Shielding gas, about 15 l/min of argon, must flow round the end of a welding torch's contact tip in an even stream. The nozzle that guides it mounts on an insulator with an M20 × 1 outside thread, 18 mm long, in front of a 23 mm shoulder. From that shoulder, gas enters through side holes at 25 mm, the holder inside is up to 12 mm thick, and the 8 mm tip starts at 40 mm, narrows to 5 mm over its last 10 and ends at 74 mm. Arc heat and spatter wear the nozzle, so operators unscrew it often. One goes on each of 1,500 robots a year.

Heat decides the material: copper carries it from the mouth back along the wall, and a chrome layer makes spatter easier to knock off. The nozzle is turned from tube and tapped M20 × 1.

It is 74 mm long, so its mouth ends level with the tip. The outside matches the insulator's 23 mm shoulder. Beyond the thread the bore is 19 mm, which gives the gas a wide room to settle in after the side holes. It then narrows to 15.5 mm and stays straight for the last 6 mm. Round the tip's end that leaves 169 mm², so 15 l/min leaves at about 1.5 m/s.

The outside tapers to 18.5 mm at the mouth, to get into corners, and keeps 1.5 mm of wall there. The first 3.5 mm of thread are bored away, so the nozzle starts straight and seats on the shoulder.

The part in OpenSCAD (millimetres):

```openscad
// Gas nozzle.

$fn = 96;

NOZZLE_D = 23;
NOZZLE_L = 74;
NOZZLE_THREAD = 20;  // the nozzle screws on the insulator
FINE = 1;
INSULATOR_L = 18;
RUN_OUT = 3.5;  // its mouth is bored free this far

// A body of revolution from [diameter, z]
module turned(profile) {
    rotate_extrude()
        polygon([for (p = profile) [p[0] / 2, p[1]]]);
}

difference() {
    turned([
        [NOZZLE_THREAD - FINE, RUN_OUT],
        [NOZZLE_THREAD + 0.2, RUN_OUT],
        [NOZZLE_THREAD + 0.2, 0],
        [NOZZLE_D, 0],
        [NOZZLE_D, NOZZLE_L - 14],
        [18.5, NOZZLE_L],
        [15.5, NOZZLE_L],
        [15.5, NOZZLE_L - 6],
        [NOZZLE_THREAD - FINE, NOZZLE_L - 20]
    ]);
    cylinder(d = NOZZLE_THREAD, h = INSULATOR_L + FINE);
}
```
